The insulating body of a shielded RJ45 plug holds eight contacts, a shield and the cable; heights run from the plug's underside, lengths back from the jack's stop. The 0.35 mm contacts stand at 1.016 mm pitch, with 2.0 mm shanks (2.4 over barbs) centred alternately 1.15 and 2.45 back, and finish with tops at 6.02, bar undersides at 5.52 and points at 2.3, while the shield, 0.25 mm sheet 11.68 wide and 8.3 high at the rear, slides on from behind, its 8.4 mm wide earthing tongue entering the cable mouth 1.61 up and ending 15.3 back, and folds 1.3 mm tabs over the top 10.75 back. In 750 matings the jack catches 6.1 mm wide shoulders 5.89 back, from 1.5 below the underside, against 50 N; one stroke of a flat punch must secure a 5.5 to 6.5 mm jacket against 89 N, eight 1.02 mm wires must stay visible, and 5 million V-0 bodies are needed a year.

Visible wires, V-0 and a latch that bends 750 times call for clear polycarbonate. It is injection moulded in a tool of two halves, with one rear slide for the cable room and the gap over the latch.

Wires as wide as their pitch leave no room for walls, so their 1.12 mm channels, centred 2.7 up, open into each other. Three rows of cells guide the wires in. Slots 2.10 mm long let the barbs bite 0.15 at each end, and the groove floor at 5.52 stops the bars.

The latch leaf is 0.8 mm thick at its root. Its shoulders reach 2.6 below the underside, 1.1 past the edge of the catch.

The jacket is pressed oval into the chamber. A wedge on a 0.4 mm hinge folds down under the punch and snaps under a ledge, so the clamp needs no extra piece.

The sides are let in to 11.08 mm for the sheet and 0.05 of play a side. Two notches take the tabs.

The part in CadQuery (millimetres):

```python
"""Housing.

x runs forward from the body's rear edge, so the jack's stop is at x = 20.8; z = 0 is the plug's underside, the shield's outer face.
"""

from math import asin, copysign, cos, degrees, hypot, radians, sin, tan
import cadquery as cq

width, height = 11.68, 6.6
ways, pitch, crimped_top = 8, 1.016, 6.02
latch_w, lever_w = 6.1, 3.25
shoulder_back = 5.89  # behind the chin, the body's front beside the nose, which meets the jack's stop
sheet = 0.25
bend_r = 0.2
outer_r = bend_r + sheet
shell_l = 21.1
shell_h = 8.3
notch_h = 1.8
tab_x, tab_w, tab_tip_y = 10.05, 1.3, 4.8
tab_play, shell_play = 0.1, 0.05
tab_reach, inner_w = width / 2 - tab_tip_y, width - 2 * sheet
draft_slope = tan(radians(0.6))
step_x, chin_x, length, nose_x = 8.0, 20.8, 21.6, 22.2
body_w, rear_h, parting_z = inner_w - 2 * shell_play, shell_h - sheet - shell_play, notch_h
edge_r, step_r, front_r, nose_chamfer = 0.3, 0.4, 0.6, 0.5
lead_in = 0.2  # for the shell, on the rear edges
recess_x, comb_x, groove_w = 15.6, 17.0, 0.56
comb_z, rib_lead = 6.3, 0.1  # the chamfered ribs stop just under the top face, so that they fill
lip_x, lip_drop = 21.0, 0.3  # the grooves fall away at the front, under jack springs at 13 to 24 degrees
mouth_w, mouth_flare, floor_z, roof_z, low_roof_z = 8.9, 0.3, 1.55, 6.15, 5.5
mouth_z, funnel_l, roof_end_x, low_roof_x = 7.3, 1.2, 6.3, 7.4
channel_d, channel_z, channel_end_x, channel_link = 1.12, 2.7, 20.8, 0.7  # for wires of 1.02
jacket_stop_x, sill_x, guide_x = 10.8, 11.6, 12.0
trough_x, cell_x, entry_x, channel_x = 13.2, 13.8, 15.0, 15.8
cell_w, cell_r = 0.76, 0.25
sill_z, guide_roof_z, cell_z, cell_h, cell_step = 1.85, 5.0, 4.7, 0.9, 0.04  # heights
window_x, ledge_x, window_end_x, window_w, shelf_x, shelf_z = 2.95, 3.4, 7.3, 8.4, 6.6, 7.3
wedge_w, toe_x, crest_z, hinge_x = 7.4, 3.65, 8.4, 5.8
hinge_l, hinge_t, crest_land = 1.0, 0.4, 0.35
crest_bite = 0.18  # the roof over the mouth springs back by this as the crest passes
web_x, web_l, web_t = 3.9, 0.6, 0.25
hinge_z = roof_z + hinge_t / 2
crest_r = hypot(hinge_x - ledge_x, hinge_t / 2) + crest_bite
crest_angle = degrees(asin((crest_z - hinge_z) / crest_r))
root_x, root_z, root_round, leaf_t = 20.9, -0.55, 0.4, 0.8
knee_x, waist_x = 18.5, 17.6  # the leaf's inner face steps here, so that a full wall feeds its thin parts
lever_t = 1.02  # the lever is a full wall thick, so that it fills
nose_z, leaf_x = root_z - leaf_t, 20.0  # the leaf slopes away from the nose's underside here
leaf_angle, lever_angle, ramp_x, rib_x, ramp_r = 16, 22.5, 17.1, 16.8, 2.0
shoulder_x, shoulder_z, shoulder_drop = chin_x - shoulder_back, -1.34, 2.6
shoulder_rake = 0.3  # the shoulders' outer corners swing in ahead of the jack's catch
lever_facets = [(15.7, 1.75), (12.2, 1.55), (8.9, 1.2), (5.4, lever_t)]  # x and depth
tip_x, tip_r = lever_facets[-1][0], 0.7
gap_relief = 0.03  # drafted channel in the underside, above the latch
blade_x = 19.0
blade_t = 0.35
bar_h = 0.5
shank_l = 2.0
shank_x = 0.65  # shanks stand front and rear by turns, for low crosstalk and for full walls between their slots
barb = 0.2
barb_bite = 0.15
slot_play = 0.06
groove_z = crimped_top - bar_h
contact_ys = [(i - (ways - 1) / 2) * pitch for i in range(ways)]
between_ys = [y + pitch / 2 for y in contact_ys[:-1]]


def lever_top(x):
    """Height of the lever's inner face."""
    return shoulder_z - (shoulder_x - x) * tan(radians(lever_angle))


def on_leaf(x):
    """A point of the leaf's outer face, on which the jack's catch rides."""
    return x, nose_z - (leaf_x - x) * tan(radians(leaf_angle))


def front_x(z):
    """Where the drafted front face lies at this height."""
    return length - (z - parting_z) * draft_slope


def about_hinge(r, angle):
    """A point of the clamp's side profile, behind and above its hinge."""
    return hinge_x - r * cos(radians(angle)), hinge_z + r * sin(radians(angle))


def both_sides(half):
    """An outline that is symmetric about its second axis, from one half."""
    return half + [(-u, *rest) for u, *rest in reversed(half) if u]


def side_plate(points, w, *rounds):
    """A side profile (x, z), w wide about the middle plane. Each round is a corner of the profile and its radius."""
    profile = cq.Sketch().polygon([*points, points[0]])
    for (x, z), r in rounds:
        profile = profile.reset().vertices(cq.selectors.NearestToPointSelector((x, z, 0))).fillet(r)
    return cq.Workplane("XZ", origin=(0, w / 2, 0)).placeSketch(profile.reset()).extrude(w)


def make_bars(section, ys, x, bar_l):
    """Bars of one section (y, z), side by side at ys, that run forward from x."""
    bars = cq.Workplane("YZ", origin=(x, 0, 0))
    for y in ys:
        bars = bars.polyline([(y + u, z) for u, z in section]).close()
    return bars.extrude(bar_l)


def drafted_slot(w, at_z, bottom):
    """Section of a slot in the top face, w wide at the height at_z."""
    return both_sides([(w / 2 + (z - at_z) * draft_slope, z) for z in (bottom, rear_h)])


def make_guide_row(ys, rear, front):
    """A row of cells in a ramp. Each runs level from rear (x, z) to its middle, and slopes from there to front."""
    run, rise = (front[0] - rear[0]) / 2, front[1] - rear[1]
    cell = cq.Sketch().rect(cell_w, cell_h).vertices().fillet(cell_r)
    cells = (
        cq.Workplane("YZ", origin=(rear[0] + run, 0, 0))
        .pushPoints([(y, rear[1] + copysign(cell_h / 2, rise)) for y in ys])
        .placeSketch(cell)
    )
    slopes = [cq.Solid.extrudeLinear(face, cq.Vector(run, 0, rise)) for face in cells.val()]
    return cells.extrude(-run).union(cq.Compound.makeCompound(slopes))


def make_cable_room():
    """Funnel mouth, jacket chamber, wire guide and eight blind wire channels, all opening to the rear."""
    link_low, link_high = channel_z - channel_link / 2, channel_z + channel_link / 2
    trough_z = sill_z + (trough_x - guide_x) * draft_slope
    ramp_end_z = link_high + (channel_end_x - channel_x) * draft_slope
    entry_z = cell_z + (ramp_end_z - cell_z) * (entry_x - cell_x) / (channel_x - cell_x)
    side = [(0, floor_z - lead_in), *[(x, floor_z + x * draft_slope) for x in (mouth_flare, sill_x)],
            (guide_x, sill_z), (trough_x, trough_z), (cell_x, link_low - (channel_end_x - cell_x) * draft_slope),
            (channel_end_x, link_low), (channel_end_x, link_high), (channel_x, ramp_end_z), (cell_x, cell_z),
            (sill_x, guide_roof_z), (jacket_stop_x, low_roof_z - (jacket_stop_x - low_roof_x) * draft_slope),
            (low_roof_x, low_roof_z), (roof_end_x, roof_z), (funnel_l, roof_z + (roof_end_x - funnel_l) * draft_slope),
            (0, mouth_z)]
    plan = both_sides([(mouth_w / 2 + mouth_flare, 0), (mouth_w / 2, mouth_flare),
                       (mouth_w / 2 - cell_x * draft_slope, cell_x),
                       (contact_ys[-1] + channel_link / 2, channel_x), (contact_ys[-1], channel_end_x)])
    room = (
        side_plate(side, width)
        .intersect(cq.Workplane("XY").polyline([(x, y) for y, x in plan]).close().extrude(shell_h))
        .edges()
        .filter(lambda e: e.Center().x < jacket_stop_x and abs(e.tangentAt(0).x) > 0.9)
        .fillet(edge_r)
    )
    # The channels overlap, so their circles are joined into one section
    bores = cq.Sketch().push([(y, channel_z) for y in contact_ys]).circle(channel_d / 2).reset().clean()
    channels = cq.Workplane("YZ", origin=(trough_x, 0, 0)).placeSketch(bores).extrude(channel_end_x - trough_x)
    room = room.union(channels)
    # Cells in the floor scoop each wire into its trough
    room = room.union(make_guide_row(contact_ys, (trough_x, trough_z + cell_step),
                                     (cell_x, channel_z - channel_d / 2 + cell_step)))
    # Cells in the roof lie between the wires, so that their ribs hold each wire down in its trough
    room = room.union(make_guide_row(between_ys, (cell_x, cell_z - cell_step), (entry_x, entry_z - cell_step)))
    # The last row funnels each wire into its channel
    return room.union(make_guide_row(contact_ys, (entry_x, entry_z - cell_step),
                                     (channel_x, channel_z + channel_d / 2 - cell_step)))


def make_latch_gap():
    """The room between latch and body, round at the latch's root."""
    root_top = (root_x, sheet + gap_relief)
    knee = (knee_x, root_z - (root_x - knee_x) * draft_slope)
    waist = (waist_x, shoulder_z + (waist_x - shoulder_x) * draft_slope)
    return (
        cq.Workplane("XZ", origin=(0, latch_w / 2, 0))
        .polyline([root_top, (0, root_top[1] + root_x * draft_slope), (0, lever_top(0)), (shoulder_x, shoulder_z),
                   waist, knee, (root_x, root_z)])
        .threePointArc((root_x + root_round, (root_top[1] + root_z) / 2), root_top)
        .close()
        .extrude(latch_w)
        .edges(cq.selectors.NearestToPointSelector((waist[0], 0, waist[1])))
        .fillet(ramp_r)
    )


def make_comb():
    """Seven ribs between the grooves, each with a lead-in along its top and at its front."""
    foot = (pitch - groove_w) / 2
    top = foot - (comb_z - groove_z) * draft_slope
    rib = both_sides([(foot, groove_z), (top, comb_z - rib_lead), (top - rib_lead, comb_z)])
    front_top = (front_x(comb_z), comb_z)
    side = [(comb_x, groove_z), (front_x(groove_z), groove_z), front_top, (comb_x, comb_z)]
    return make_bars(rib, between_ys, comb_x, length - comb_x).intersect(side_plate(side, width, (front_top, front_r)))


# Body, drafted both ways from the parting line and let in for the shell
half = [(body_w / 2 - (parting_z - sheet) * draft_slope, sheet), (body_w / 2, parting_z),
        (body_w / 2 - (rear_h - parting_z) * draft_slope, rear_h)]
housing = (
    cq.Workplane("YZ")
    .polyline(both_sides(half))
    .close()
    .extrude(shell_l)
    .edges("|X and (<Z or >Z)")
    .fillet(edge_r)
)
# Front rim, which shields the shell's leading edges
half = [(width / 2, parting_z), (width / 2 - (height - parting_z) * draft_slope, height)]
rim = (
    cq.Workplane("YZ", origin=(shell_l, 0, 0))
    .polyline(both_sides(half))
    .close()
    .extrude(nose_x - shell_l)
    .edges("|X and >Z")
    .fillet(outer_r)
)
housing = housing.union(rim)
# Side profile: set back below the front, stepped down from the rear section
front_top, step_top = (front_x(height), height), (step_x, rear_h)
side = [(0, sheet + lead_in), (sheet + lead_in, 0), (chin_x, 0), (chin_x, parting_z), (length, parting_z), front_top,
        (step_x + (rear_h - height) * draft_slope, height), step_top, (lead_in, rear_h), (0, rear_h - lead_in)]
housing = housing.intersect(side_plate(side, 2 * width, (front_top, front_r), (step_top, step_r)))

# Chamfered nose, spring leaf, ramp and locking shoulders
leaf_ends = [on_leaf(ramp_x), on_leaf(leaf_x)]
nose = side_plate([(shoulder_x, shoulder_z), (shoulder_x + shoulder_rake, -shoulder_drop), *leaf_ends,
                   (nose_x, nose_z), (nose_x, parting_z), (shoulder_x, parting_z)],
                  latch_w, *[(end, ramp_r) for end in leaf_ends])
housing = housing.union(nose.faces(">X").edges().chamfer(nose_chamfer))
# Finger lever
facets = [(x, lever_top(x) - depth) for x, depth in lever_facets]
lever = side_plate([(tip_x, 0), *facets[::-1], on_leaf(rib_x), on_leaf(leaf_x), (leaf_x, 0)],
                   lever_w, (on_leaf(rib_x), ramp_r), (facets[-1], tip_r))
housing = housing.union(lever).cut(make_latch_gap())

# Clamp window, with a sloping rear wall and a shelf at its front
hinge_top, hinge_end_x = roof_z + hinge_t, hinge_x + hinge_l / 2
window = side_plate([(window_x, rear_h), (ledge_x, roof_z), (ledge_x, low_roof_z), (hinge_end_x, low_roof_z),
                     (hinge_end_x, hinge_top), (shelf_x, shelf_z), (window_end_x, shelf_z),
                     (window_end_x + (rear_h - shelf_z) * draft_slope, rear_h)], window_w)
housing = housing.cut(window)
# Wedge on its hinge, and the break-away webs that feed and steady it
wedge = side_plate([(toe_x, low_roof_z), (hinge_end_x, low_roof_z), (hinge_end_x, hinge_top),
                    (hinge_x - hinge_l / 2, hinge_top), about_hinge(crest_r, crest_angle),
                    about_hinge(crest_r, crest_angle - degrees(crest_land / crest_r)), (toe_x, roof_z)], wedge_w)
webs = cq.Workplane("XY", origin=(web_x, 0, roof_z)).box(web_l, window_w, web_t, centered=(False, True, False))
housing = housing.union(wedge).union(webs).cut(make_cable_room())

# Notches for the shell's tabs, deep enough to bend them past square
notches = (
    cq.Workplane("XY", origin=(tab_x, 0, height))
    .pushPoints([(0, -width / 2), (0, width / 2)])
    .box(tab_w + 2 * tab_play, 2 * (tab_reach + tab_play), 2 * (sheet + tab_play))
)
housing = housing.cut(notches)

# Recess for the jack's springs, and the comb that steers each onto its blade
recess = drafted_slot((ways - 1) * pitch + groove_w, groove_z, groove_z)
housing = housing.cut(make_bars(recess, [0], recess_x, length - recess_x)).union(make_comb())
lip = side_plate([(lip_x, groove_z), (length, groove_z - lip_drop), (length, groove_z)], groove_w)
for y in contact_ys:
    housing = housing.cut(lip.translate((0, y, 0)))
# Staggered slots: the barbs bite their end walls, and the crimped bars land on the grooves' floor
slot = drafted_slot(blade_t + slot_play, channel_z, channel_z)
slot_reach = shank_l / 2 + barb - barb_bite
for x, ys in ((blade_x + shank_x, contact_ys[::2]), (blade_x - shank_x, contact_ys[1::2])):
    housing = housing.cut(make_bars(slot, ys, x - slot_reach, 2 * slot_reach))

result = housing
```
